Play in a robot's roll gears is set at assembly by shifting a countershaft sideways. Two of these parts, one at each end of the shaft, hold its bearings and do the shifting.

Each sits in a round seat, 43 mm across and 11 deep, in a gear case or its aluminium plate. It holds the outer ring of a roller bearing, 35 mm outside and 11 wide, flush at both ends. From the middle setting, the shaft has to move at least 0.4 mm toward or away from its mating wheel. The fitter can reach only the part's open end face to set it. Once the play is right, it must stay put for good.

The bearing loads it with up to 6 kN, in oil. At two per robot we need 3,000 a year.

An eccentric ring turns a small rotation into a fine shift. The bearing's bore lies 0.5 mm off the outside, so a quarter turn from the middle setting moves the shaft by 0.5 mm either way.

The seat and the bearing leave a mean wall of 4 mm: 3.5 on the thin side, 4.5 on the thick. C45 is ample, as 6 kN over 35 x 11 mm is 16 MPa. The ring is turned from bar, and its bore is then finished off-centre on the mill, at 34.98 for a light press on the bearing.

The outside is 42.96. The 0.04 mm of play lets the ring turn while the gears are set, and then holds the retaining compound that fixes it. A 2 mm hole, 3 deep, in the thick side takes a pin spanner.

CAD program (FreeCAD, mm):

```python
"""Eccentric bush 4b."""

import FreeCAD as App
import Part
from FreeCAD import Vector

PLAY = 0.04  # off a spigot that slides into its seat
SNUG = 0.02  # between a bearing or a bush and what it is pressed into

THROW = 0.5
BUSH_WALL = 4
BEARING_B = (15, 35, 11)

_, outside, width = BEARING_B
edge = 0.4
lead = 0.4  # lead-in chamfer

blank = Part.makeCylinder((outside + 2 * BUSH_WALL - PLAY) / 2, width)
rims = [e for e in blank.Edges if isinstance(e.Curve, Part.Circle)]
blank = blank.makeChamfer(edge, rims)

# bearing seat
r = (outside - SNUG) / 2
seat = Part.makeCylinder(r, width + 0.5, Vector(-THROW, 0, -0.5))
lead_in = Part.makeCone(r, r + lead, lead, Vector(-THROW, 0, width - lead))

# hole for the pin spanner
pin_hole = Part.makeCylinder(2 / 2, 3, Vector((outside + BUSH_WALL - THROW) / 2, 0, width - 3))

bush = blank.cut(seat).cut(lead_in).cut(pin_hole)

result = bush
Part.show(result)
```
